Two of these hold a waiter robot's shoulder shaft, a 30 mm steel tube, on the sides of its column. The shaft must turn for levelling the tray, then hold 75 Nm in each. From the shaft's axis, the column (40 mm square) is centred 42 mm ahead. It has cross holes for M8 at heights -32 and +18 mm and for 8 mm pins at -7 and +34 mm. A neck plate, which carries head and body, rests 47 mm above the axis, with 5.5 mm holes 33 and 52 mm ahead. A gear of 52 mm, centred 10 mm behind the axis, turns from 35 mm up; a servo begins 28.8 mm behind, its ears 27.5 mm behind at 22.5 to 25 mm up. Tightening is done from the rear. Build 120 a year.

The hold must be released and set again, so the part is a slit clamp, milled from 20 mm 7075-T6 plate.

A 2 mm slit runs down from the 30.15 mm bore. One M8 pinch screw crosses it 30 mm under the axis, with its head at the rear. At 15 Nm it pulls about 9.4 kN. The jaw hinges in the 10 mm of metal above the bore, so its lever of 50:20 puts 23 kN on the shaft. At a friction of 0.12 that holds 84 Nm against 75, a slim margin to prove by test. The hinge sees about 71 MPa of plain tension. The jaw is weaker beside the bore, where only 12.9 mm is left: the screw's 9.4 kN, 30 mm below, bends it to about 505 MPa if the shaft bears on a line there. The bore's arc spreads the load and lowers that, but not surely below the 276 MPa at which 6061-T6 yields, so a jaw of that alloy might take a set and lose its grip. The servo leaves no room for a thicker jaw, so the plate is 7075-T6, which costs more but yields at about 470 MPa. That is still under the 505 of a line, but the bore is only 0.15 mm wider than the shaft: 5 mm above and below the line the gap is just 0.004 mm, so the jaw soon bends onto it. With the 23 kN spread over just 10 mm of height, the half below the axis takes 29 Nm off the screw's 282, and the stress is down to about 450 MPa; a wider contact lowers it further. This margin is slim too, so the test must also show that the jaw springs back.

The front rises as a tower to carry the neck plate on two M5 threads. Its back stops 24 mm ahead of the axis, clear of the gear, and the jaw ends 28 mm behind it, rounded to clear the servo. Two 8 mm dowels through both clamps keep the bores in line. Bore and dowel holes are cut in one set-up, and the slit is sawn last.

CAD program (build123d, mm):

```python
"""Shoulder clamp, of 7075-T6 plate: 6061-T6 might yield beside the bore. It is drawn lying flat: the shaft's axis is z, x points to the rear and y up."""

from build123d import *

NECK_PLATE_Z = 932
SHOULDER_X = 112
SHOULDER_Z = 885
SHAFT_D = 30
LEAD_IN = 1
CLAMP_T, CLAMP_BACK, CLAMP_LOW, CLAMP_TOP, CLAMP_TOWER, CLAMP_SLIT, PINCH_Z = 20, 28, -46, 25, -24, 2, -30
CLAMP_BORE = SHAFT_D + 0.15
PINCH_TAP = 20
CLAMP_BOLT_Z = (-32, 18)
CLAMP_TAPS = (-52, -33)
DOWEL_D, DOWEL_Z = 8, (-7, 34)
BRACKET_TAP = 13
COLUMN_X = 70
COLUMN = 40
PITCH = {3: 0.5, 4: 0.7, 5: 0.8, 6: 1, 8: 1.25, 10: 1.5}
TAP_DRILL = {3: 2.5, 4: 3.3, 5: 4.2, 6: 5, 8: 6.8, 10: 8.5}
CLEAR = {3: 3.4, 4: 4.5, 5: 5.5, 6: 6.6, 8: 9, 10: 11}
HIGH = (Align.CENTER, Align.CENTER, Align.MAX)


def facing(point, z_dir, x_dir=None):
    return Plane(point, x_dir=x_dir, z_dir=z_dir).location


def tapped(size, depth):
    """A blind metric thread below each location; the tap drill goes three pitches deeper."""
    Cylinder(size / 2, depth, align=HIGH, mode=Mode.SUBTRACT)
    Cylinder(TAP_DRILL[size] / 2, depth + 3 * PITCH[size], align=HIGH, mode=Mode.SUBTRACT)


def bore(diameter, depth):
    Cylinder(diameter / 2, depth, align=HIGH, mode=Mode.SUBTRACT)


def clamp_outline():
    front, high = COLUMN_X - COLUMN / 2 - SHOULDER_X, NECK_PLATE_Z - SHOULDER_Z
    with BuildSketch() as outline:
        Polygon((front, CLAMP_LOW), (CLAMP_BACK, CLAMP_LOW), (CLAMP_BACK, CLAMP_TOP), (CLAMP_TOWER, CLAMP_TOP), (CLAMP_TOWER, high), (front, high), align=None)
        fillet(outline.vertices().filter_by(lambda v: abs(v.Y - CLAMP_TOP) < 0.1), 9)
        fillet(outline.vertices().filter_by(lambda v: v.Y < CLAMP_LOW + 0.1 or v.Y > high - 0.1), 3)
    return outline.sketch


with BuildPart() as clamp:
    extrude(clamp_outline(), CLAMP_T, dir=(0, 0, 1))
    Hole(CLAMP_BORE / 2)
    chamfer(clamp.edges(Select.LAST).filter_by(GeomType.CIRCLE), LEAD_IN)
    with Locations(*[(COLUMN_X - SHOULDER_X, y) for y in CLAMP_BOLT_Z]):
        Hole(CLEAR[8] / 2)
    with Locations(*[(COLUMN_X - SHOULDER_X, y) for y in DOWEL_Z]):
        Hole(DOWEL_D / 2)  # two dowels through both clamps hold their bores in line
    Box(CLAMP_SLIT, -CLAMP_LOW, CLAMP_T, align=(Align.CENTER, Align.MAX, Align.MIN), mode=Mode.SUBTRACT)
    with Locations(facing((CLAMP_BACK, PINCH_Z, CLAMP_T / 2), (1, 0, 0))):
        bore(CLEAR[8], CLAMP_BACK)
        tapped(8, CLAMP_BACK + PINCH_TAP)
    with Locations(*[facing((x, NECK_PLATE_Z - SHOULDER_Z, CLAMP_T / 2), (0, 1, 0)) for x in CLAMP_TAPS]):
        tapped(5, BRACKET_TAP)

result = clamp.part
```
